- Keeps fingers, twigs and leaves out of a cooling fan on the back of a farm vehicle's lamp.
- It lies on the fan's intake face; the datum is the fan's axis.
- Fan frame: 60 × 60 mm, with M3 screws at ±25 mm both ways. Their 5.5 mm heads bear on the guard and clamp the whole lamp.
- Rotor: hub 26 mm across, ending 2 mm below the face; blades reach a radius of 27.7 mm.
- The fan must keep most of its free intake area.
- Rain, dust and sun; the guard is in plain view.
- 240 a year are needed.

Air only needs to pass where the blades are, so the centre stays closed as a disc of 28 mm over the hub. Around it lie two rings of slots, each 6 mm wide: too narrow for a finger. A 2 mm ring between them and a cross of 3 mm bars hold it together.

The slots open about 1,440 mm². The fan's annulus has about 2,020 mm², so some 70% stays free.

The outline follows the fan's frame, 60 mm square, with 3.4 mm holes for its screws. The corners are left solid, so the screw heads bear on full metal. The sheet is 2 mm 5052-H32, which resists weather, and black anodising suits a visible part. A flat pattern of slots is quick to cut by laser, and 240 a year wouldn't repay a press tool.

The model, in FreeCAD:

```python
"""Fan guard."""

import FreeCAD as App
import Part
from FreeCAD import Vector

FAN_W = 60
GUARD_T = 2
FAN_HOLES = [(i * 25, j * 25) for i in (-1, 1) for j in (-1, 1)]  # 60 mm fan: holes on a square of 50


def upright_edges(shape):
    return [e for e in shape.Edges if e.BoundBox.ZLength > GUARD_T / 2]


outer = Part.makeCylinder(28, GUARD_T).cut(Part.makeCylinder(22, GUARD_T))
inner = Part.makeCylinder(20, GUARD_T).cut(Part.makeCylinder(14, GUARD_T))
bar_x = Part.makeBox(FAN_W, 3, GUARD_T, Vector(-FAN_W / 2, -1.5, 0))
bar_y = Part.makeBox(3, FAN_W, GUARD_T, Vector(-1.5, -FAN_W / 2, 0))
cross = bar_x.fuse(bar_y).removeSplitter()

slots = []
for ring in (outer, inner):
    for slot in ring.cut(cross).Solids:
        slots.append(slot.makeFillet(1, upright_edges(slot)))

plate = Part.makeBox(FAN_W, FAN_W, GUARD_T, Vector(-FAN_W / 2, -FAN_W / 2, 0))
plate = plate.makeFillet(4, upright_edges(plate))
holes = [Part.makeCylinder(3.4 / 2, GUARD_T, Vector(x, y, 0)) for x, y in FAN_HOLES]

result = plate.cut(holes + slots)
Part.show(result)
```
